This is the upright right-hand grip of a hand-guided lifting tool. It hangs down beside an 8 mm plate, whose 72 mm high edge touches it from the top end downward.

From the top end down, it carries:
- a rubber plug with two 4 mm air tubes, which run down inside;
- a thumb-button head with a 25.4 mm bore, 30 mm long, clamped by a set screw;
- a rubber grip for a 25 mm tube, 100 mm long, flush with the lower end;
- a plunger valve screwed into the lower end: thread M22 x 1.5, 14 mm long, with a body 19 mm across reaching 38 mm inside.

The operator may push with 250 N at the grip's middle. Leave a little room between plate and button head. 24 a year.

Grip and button head both call for 25 mm outside, and air tubes and valve body must pass inside, so the handle is a piece of round tube. A 2.5 mm wall leaves a 20 mm bore: enough for the 19 mm valve body, and small enough to cut an M22 x 1.5 thread straight into the lower end. About 1.5 mm of wall remains behind that thread, at the free end where bending is least. The threaded bore runs 18 mm deep, 4 mm more than the valve needs.

The length adds up from its neighbours: 72 mm beside the plate, 8 mm free, 30 mm for the button head and 100 mm for the grip make 210 mm.

The tube is sawn from S235 and welded along the plate's edge. A push of 250 N acts 88 mm below that edge: 22 N m on 0.91 cm³, or 24 MPa.

The part in build123d (millimetres):

```python
"""Handle, drawn upside down: its top end is at z = 0. Its lower end, at z = HANDLE_L, is tapped for the plunger valve."""

from build123d import *

RELIEF_W = 4
LIMIT_THREAD = 22
LIMIT_DEEP = 14
HANDLE_D = 25
HANDLE_WALL = 2.5
HANDLE_L = 210
DOWN = (Align.CENTER, Align.CENTER, Align.MAX)


def pipe(d, wall, length):
    with BuildPart() as tube:
        with BuildSketch():
            Circle(d / 2)
            Circle(d / 2 - wall, mode=Mode.SUBTRACT)
        extrude(amount=length)
    return tube.part


with BuildPart() as handle:
    add(pipe(HANDLE_D, HANDLE_WALL, HANDLE_L))
    with Locations((0, 0, HANDLE_L)):
        Cylinder(LIMIT_THREAD / 2, LIMIT_DEEP + RELIEF_W, align=DOWN, mode=Mode.SUBTRACT)

result = handle.part
```
